This compound gear is the last but one step in an RC servo's train, and its small teeth carry the highest tooth load. It turns freely on a fixed 1.5 mm steel pin. Datum: its lower face on the pin's axis, z up; mm.

- It drives an acetal wheel: 33 teeth, module 0.5, no shift, centres 11.4 toward +y, z 0 to 4.8, with 42 N at the teeth when stalled. Above those teeth its collar is 7.4 across.
- It is driven by an acetal pinion: 10 teeth, module 0.4, shift +0.4, centres 9.0 toward -y, z 4.8 to 8.4. Below that pinion its hub is 9.8 across.
- All teeth 20 degrees. Ratios: 35 : 10 in, 33 : 12 out.
- Thrust faces at z -0.05 and z 8.4. Wheels that pass each other stay 0.5 apart.
- It goes in last, sliding down into mesh.
- About 185 rpm, greased; 100,000 a year.

With 42 N on 12 small teeth I estimate 56 MPa at their roots, so this gear is moulded in glass-filled nylon, with acetal mates on both sides.

The pinion has module 0.5 and a shift of +0.3 against undercut. At 7.3 mm over the tips it clears the neighbour's 9.8 mm hub by 0.45 mm. It is 5.3 mm long, the driven wheel's 4.8 plus the 0.5 gap, so the large wheel passes above. Its lower end is chamfered to slide into mesh, and its tooth gaps end in shallow arcs, which leaves sturdier steel in the mould.

The 35-tooth wheel is 3 mm wide and 14.5 mm across. A ring-shaped dish in its top, 0.8 mm deep, takes the gate, so that no stub touches the thrust face. The bore is 1.53 mm, with lead-ins, and runs the full 8.3 mm.

The model, in FreeCAD:

```python
"""Third gear."""

import math

import FreeCAD as App
import Part
from FreeCAD import Vector

PLAY = 0.03  # on the diameter, in bearings and pilots; their core pins and inserts are ground to suit the first shots
LEAD_IN = 0.3
STAGE_3 = (0.4, 10, 35, 0.4, -0.4, 0.02)
STAGE_4 = (0.5, 12, 33, 0.3, 0, 0.01)
PRESSURE_ANGLE = 20
ROOT_ROUND = 0.5  # modules; each tooth gap ends in one arc that deep
ROOT_SHALLOW = 0.25  # in the long pinion of gear 3, for sturdier steel in its mould
THIN_PINION = 0.01  # with the wheels' backlash and the play in the bearings, the output has 1.4 degrees of free turn
FACE_GAP = 0.5  # between wheels that pass over each other; end play takes up half of it at most
PIN_D = 1.5
PIN_BORE = PIN_D + PLAY  # in the gears
OUTPUT_FACE = 4.8
GEAR3_FACE = 3.0
GEAR3_PINION_L = OUTPUT_FACE + FACE_GAP
GEAR3_L = GEAR3_PINION_L + GEAR3_FACE
GEAR3_DISH = (6.0, 10.4, 0.8)  # inner and outer diameter, depth


def polar(r, angle):
    return Vector(r * math.cos(math.radians(angle)), r * math.sin(math.radians(angle)), 0)


def involute_teeth(module, count, shift, thin, first, root=ROOT_ROUND):
    """Outline of a spur gear whose first tooth points along the angle first."""
    pitch_r = module * count / 2
    base_r = pitch_r * math.cos(math.radians(PRESSURE_ANGLE))
    root_r, tip_r = pitch_r + module * (shift - 1.25), pitch_r + module * (shift + 1)
    thickness = module * (math.pi / 2 + 2 * shift * math.tan(math.radians(PRESSURE_ANGLE))) - thin

    def involute(r):
        angle = math.acos(base_r / max(r, base_r))
        return math.tan(angle) - angle

    def flank(r, side, middle):
        return polar(r, middle + side * math.degrees(thickness / 2 / pitch_r + involute(pitch_r) - involute(r)))

    clear_r = root_r + module * root
    foot_r = max(base_r, clear_r)
    middle_r = 0.55 * foot_r + 0.45 * tip_r
    step = 360 / count
    edges = []
    for k in range(count):
        tooth = first + k * step
        if foot_r > clear_r:
            edges.append(Part.LineSegment(flank(clear_r, -1, tooth), flank(foot_r, -1, tooth)).toShape())
        edges.append(Part.Arc(*[flank(r, -1, tooth) for r in (foot_r, middle_r, tip_r)]).toShape())
        edges.append(Part.Arc(flank(tip_r, -1, tooth), polar(tip_r, tooth), flank(tip_r, 1, tooth)).toShape())
        edges.append(Part.Arc(*[flank(r, 1, tooth) for r in (tip_r, middle_r, foot_r)]).toShape())
        if foot_r > clear_r:
            edges.append(Part.LineSegment(flank(foot_r, 1, tooth), flank(clear_r, 1, tooth)).toShape())
        edges.append(Part.Arc(flank(clear_r, 1, tooth), polar(root_r, tooth + step / 2), flank(clear_r, -1, tooth + step)).toShape())
    return Part.Face(Part.Wire(edges))


def pinion_teeth(stage, tooth_toward, length, root=ROOT_ROUND):
    """A pinion that stands on z = 0, where its teeth are chamfered to slide into mesh."""
    module, count, _, shift, *_ = stage
    end_r = module * (count + 2 + 2 * shift) / 2 - LEAD_IN
    teeth = involute_teeth(module, count, shift, THIN_PINION, tooth_toward, root).extrude(Vector(0, 0, length))
    return teeth.common(Part.makeCone(end_r, end_r + length, length))


def wheel_teeth(stage, gap_toward):
    module, _, count, _, shift, thin = stage
    return involute_teeth(module, count, shift, thin, gap_toward + 180 / count)


def pin_bore(bottom, top):
    """A gear's running bore, with a lead-in at each end."""
    bore_r, mouth_r = PIN_BORE / 2, (PIN_BORE + LEAD_IN) / 2
    bore = Part.makeCylinder(bore_r, top - bottom - 2 * LEAD_IN, Vector(0, 0, bottom + LEAD_IN))
    return bore.multiFuse([
        Part.makeCone(mouth_r, bore_r, LEAD_IN, Vector(0, 0, bottom)),
        Part.makeCone(bore_r, mouth_r, LEAD_IN, Vector(0, 0, top - LEAD_IN)),
    ])


inner, outer, deep = GEAR3_DISH
dish_floor = Vector(0, 0, GEAR3_L - deep)

wheel = wheel_teeth(STAGE_3, -90).extrude(Vector(0, 0, GEAR3_FACE))
wheel.translate(Vector(0, 0, GEAR3_PINION_L))

gear = pinion_teeth(STAGE_4, 90, GEAR3_PINION_L, ROOT_SHALLOW).fuse(wheel)
gear = gear.cut(Part.makeCone(outer / 2 - deep / 2, outer / 2, deep, dish_floor))
gear = gear.fuse(Part.makeCone(inner / 2 + deep / 2, inner / 2, deep, dish_floor)).removeSplitter()
gear = gear.cut(pin_bore(0, GEAR3_L))

result = gear.removeSplitter()
Part.show(result)
```
